Every robot must show its rating data beside its connectors, readable for its whole life.

- It lies on a flat, painted steel plate, 5 mm thick, with four 2 mm holes on 48 mm across × 51 mm high. Their centre is the datum.
- Grooved pins 2 mm thick and 4 mm long, with 3.6 mm heads, go into those holes.
- Neighbouring parts start 33.5 mm to the right of the datum and 33.5 mm below it.
- No load; wiping, welding dust and occasional spatter.
- 400 are needed a year.

Nothing loads this plate, so it only has to lie flat, resist corrosion and leave room for text. Aluminium 5052 sheet of 0.5 mm does that, and the pins keep 3.5 mm of their length in the steel behind.

The outline is 56 × 59 mm. That leaves 4 mm from each hole's centre to the edge, and 5.5 mm or 4 mm to the neighbouring parts. The holes are 2.4 mm, so four pins in drilled holes still line up, while the 3.6 mm heads cover them. Corners are rounded to 3 mm so that they don't catch a cloth. Laser cutting makes outline and holes in one pass, without a tool to pay for.

The rating data are laser-engraved, 0.1 mm deep, before the plate is fitted, because printed ink can wear off under years of wiping. That leaves 0.4 mm of sheet beneath the letters. There are nine lines: maker, address, type, serial number, year, mass, supply, payload and reach. With letters 3 mm high and 5 mm from line to line, they take 43 mm of the 47.4 mm between the upper and lower pin heads. Serial number and year differ from robot to robot, so the text comes from the marking laser's file, and the CAD program builds only the sheet.

CAD program (FreeCAD, mm):

```python
"""Type plate."""

import FreeCAD as App
import Part
from FreeCAD import Vector

TAG_SIZE = (56, 59, 0.5)
TAG_HOLES = (48, 51)
RIVET = (2, 4)


def corners(wide, high):
    return [Vector(a * wide / 2, b * high / 2, 0) for a, b in ((-1, -1), (1, -1), (1, 1), (-1, 1))]


# the rating data differ on each robot: a marking laser engraves them from its own file, 0.1 deep in the upper face
part = Part.makeBox(*TAG_SIZE, corners(*TAG_SIZE[:2])[0])
part = part.makeFillet(3, [e for e in part.Edges if e.BoundBox.ZLength > TAG_SIZE[2] / 2])
part = part.cut([Part.makeCylinder((RIVET[0] + 0.4) / 2, TAG_SIZE[2], p) for p in corners(*TAG_HOLES)])

result = part
Part.show(result)
```
